The lowest shelf of a delivery robot is also the roof over its electronics. It carries 10 kg and must catch a spilt drink, and also what runs down the linings of the columns in front and behind.

It rests on four rubber buffers, 15 mm across, at (±48, ±70). Take their tops as height 0, x across and y front to rear. Around it runs the rim of an oval bowl at height 24, with half axes of 175 in x and 206 in y; the tray should lap over it at both sides. The bowl drains through four 8 mm holes in its floor, clear of the electronics. The linings reach to x ±127, end at y ±131.7, height 28, and drip there. Behind them the columns' uprights, at x ±50, leave the tray's rim room to y ±140.6. The column covers start at y ±124.5, their inner faces no nearer than x ±128, and come down to height 24.8. Goods of 200 x 150 mm are slid in from the sides. It gets wiped with household cleaners. We make 300 a year.

To keep a drink off the electronics the tray must be one closed dish without a joint, and vacuum forming gives that in one step. The sheet is white ABS, 3 mm thick, formed upside down, and only the rim is routed.

The floor lies straight on the buffers, and the dish is 24.5 mm deep, which holds more than a litre. Its walls slope at 40°, so it leaves the tool easily and wipes clean. With a level rim the hollow would reach y ±132.3, only 0.6 mm past the linings' edges, and catch their drips between about x ±95. It would miss the outer 32 mm at each side, and since the tray lies loose and can shift 1.6 mm, it could miss the middle too. So the rim under the linings falls at 10° towards the dish, from a level edge 2 mm wide at height 27.5. It falls from its side edges as well as from front and rear, so that nothing is led off at the corners. With the tray centred it catches drips to x ±124.5, and a shift of 1.6 mm to front or rear does no harm.

The linings reach 2.5 mm farther, and the tray can also shift 1.5 mm sideways. So up to 4 mm of a lining can still drip onto the level edge or past it, into the bowl and out by its drains. The column covers leave no room for a wider rim. The linings' designer is therefore asked to cut their lower corners off at 45°, 6 mm each way: the water then follows the cut inward and drips at x ±121, over the fall wherever the tray lies.

The flat floor is about 266 x 200 mm, enough for the goods.

At the sides the rim follows the bowl's oval and laps over it, 0.5 mm above. At the four corners it steps in to x ±126.5 from y ±121.5 outward, which clears the column covers. In front and behind it runs on to y ±139, under the linings.

CAD program (build123d, mm):

```python
"""Bottom tray. Its rim laps over that of the bowl, here called collar, and the linings drip onto it. z = 0 is the top of its rim, 27.5 above the buffers' tops."""

import math
from functools import cache
from build123d import *

WALL = 3  # formed shells
SKIRT_TOP = 480
COLLAR_TOP = 522
COLLAR_RIM = (175, 206)
OVAL_ANGLE = 39
LOOP_TOP = 1169
LOOP = [(60, 120, 78), (64, 380, 87), (50, 1550, 93.7), (50, 350, 104), (5.5, 124, 143), (12, 0, 143)]
RAIL_Z, RAIL_D = (708, 939), 10
RAIL_HALF, RAIL_SIDE_R, RAIL_CORNER_R = 175, 250, 120
TRAY_SLOPE = 40
TRAY_GAP = 0.5
CARRIER_T = 4
CARRIER_GAP = 1
BOTTOM_TRAY_END, BOTTOM_TRAY_CORNER = 139, (126.5, 121.5)  # its rim runs on under the linings, and is notched round the column covers
BOTTOM_TRAY = (170, 137, 227, 68)  # half width, half length, side and corner radius
RIM_FALL, RIM_EDGE = 10, 2  # under the linings the rim falls towards the dish, from a level edge so wide
TRAY_BUFFER = (15, 10)
NECK_T = 5
NECK_Z = SKIRT_TOP + WALL
NECK_TOP = NECK_Z + NECK_T
BOTTOM_TRAY_FLOOR, BOTTOM_TRAY_TOP = NECK_TOP + TRAY_BUFFER[1] + WALL, COLLAR_TOP + TRAY_GAP + WALL


def sin(degrees):
    return math.sin(math.radians(degrees))


def cos(degrees):
    return math.cos(math.radians(degrees))


def tan(degrees):
    return math.tan(math.radians(degrees))


def loop_nodes(out=0):
    """(y, z, heading) at the ends of the loop's flats and arcs, so far outside its inner face."""
    y, z, heading = 0, LOOP_TOP + out, 0
    nodes = [(y, z, heading)]
    for flat, radius, reached in LOOP:
        y, z = y - flat * cos(heading), z - flat * sin(heading)
        nodes.append((y, z, heading))
        if radius:
            y, z, heading = y - (radius + out) * (sin(reached) - sin(heading)), z + (radius + out) * (cos(reached) - cos(heading)), reached
            nodes.append((y, z, heading))
    return nodes


def loop_at(z, out=0):
    """Distance from the middle, and heading, where that outline passes a height."""
    nodes = loop_nodes(out)
    k = next(k for k in range(1, len(nodes) - 1) if nodes[k + 1][1] <= z or k == len(nodes) - 2)
    y0, z0, heading = nodes[k]
    if k % 2 == 0:
        return -y0 + (z0 - z) / tan(heading), heading
    radius = LOOP[k // 2][1] + out
    reached = math.degrees(math.acos(cos(heading) - (z0 - z) / radius))
    return -y0 + radius * (sin(reached) - sin(heading)), reached


RAIL_END = min(loop_at(z, -CARRIER_GAP - CARRIER_T - RAIL_D / 2)[0] for z in RAIL_Z)
RAIL = (RAIL_HALF, RAIL_END, RAIL_SIDE_R, RAIL_CORNER_R)


def between(low, high):
    """All between two heights."""
    return Solid.make_box(800, 800, high - low, Plane((-400, -400, low)))


def oval(half_width, half_length):
    """Four arcs."""
    step = (half_length - half_width) / (sin(OVAL_ANGLE) + cos(OVAL_ANGLE) - 1)
    side_radius = half_width + step * cos(OVAL_ANGLE)
    x, y = half_width - side_radius * (1 - cos(OVAL_ANGLE)), side_radius * sin(OVAL_ANGLE)
    rim = [(x, -y), (half_width, 0), (x, y), (0, half_length), (-x, y), (-half_width, 0), (-x, -y), (0, -half_length), (x, -y)]
    return Face(Wire([Edge.make_three_point_arc(*rim[k : k + 3]) for k in (0, 2, 4, 6)]))


ROUTED_R = 5.2


def side_line(half_width, half_length, side_radius, corner_radius, inside=0):
    """The left side of a shelf, from the front round to the rear: corner, side, corner."""
    angle = math.degrees(math.asin((half_length - corner_radius) / (side_radius - corner_radius)))
    flat = (side_radius - corner_radius) * cos(angle) - side_radius + half_width
    x, y, end = half_width - side_radius + (side_radius - inside) * cos(angle), (side_radius - inside) * sin(angle), half_length - inside
    return [Edge.make_tangent_arc((flat, -end), (1, 0), (x, -y)), Edge.make_three_point_arc((x, -y), (half_width - inside, 0), (x, y)), Edge.make_tangent_arc((flat, end), (1, 0), (x, y))]


def shelf_outline(inside, sizes=RAIL):
    side = side_line(*sizes, inside)
    flat, end = side[0].position_at(0).X, sizes[1] - inside
    return Face(Wire([Edge.make_line((-flat, -end), (flat, -end)), *side, Edge.make_line((flat, end), (-flat, end)), *[e.rotate(Axis.Z, 180) for e in side]]))


def bottom_tray_outline(inside):
    return shelf_outline(inside, BOTTOM_TRAY)


def dish(outline, rim, depth, wall):
    """From the rim, at z = 0, down to a flat floor. With a wall: its hollow."""
    aside = wall / sin(TRAY_SLOPE)
    with BuildPart() as body:
        loft([outline(rim + aside - z / tan(TRAY_SLOPE)).moved(Pos(0, 0, z)) for z in (wall - depth - WALL, 5 + wall / 3)], ruled=True)
        fillet(body.edges().group_by(Axis.Z)[0], 12 - wall)
    return body.part


@cache
def bottom_tray_body(wall=0):
    return dish(bottom_tray_outline, 0, BOTTOM_TRAY_TOP - BOTTOM_TRAY_FLOOR, wall)


def bottom_tray_rim():
    x, y = BOTTOM_TRAY_CORNER
    with BuildSketch() as rim:
        add(oval(*COLLAR_RIM))
        Rectangle(2 * COLLAR_RIM[0] + 10, 2 * y, mode=Mode.INTERSECT)
        Rectangle(2 * x, 2 * BOTTOM_TRAY_END)
        fillet(rim.vertices().filter_by(lambda v: abs(abs(v.X) - x) < 0.1), ROUTED_R)
    return rim.sketch


def rim_fall(top):
    """A shallow funnel with its mouth at a height. Only its ends, under the linings, lie outside the dish."""
    x, y = BOTTOM_TRAY_CORNER[0] - RIM_EDGE, BOTTOM_TRAY_END - RIM_EDGE
    with BuildPart() as funnel:
        loft([Face.make_rect(2 * (x - drop / tan(RIM_FALL)), 2 * (y - drop / tan(RIM_FALL))).moved(Pos(0, 0, top - drop)) for drop in (4, 0)], ruled=True)
    return funnel.part


body = bottom_tray_body
rim = bottom_tray_rim()

with BuildPart() as tray:
    add(body())
    add(between(-50, -WALL + 0.5), mode=Mode.INTERSECT)
    with BuildSketch():
        add(rim)
    extrude(amount=-WALL)
    add(rim_fall(-WALL))  # the sheet's underside follows the fall
    add(body(WALL), mode=Mode.SUBTRACT)
    add(rim_fall(0), mode=Mode.SUBTRACT)

result = tray.part
```
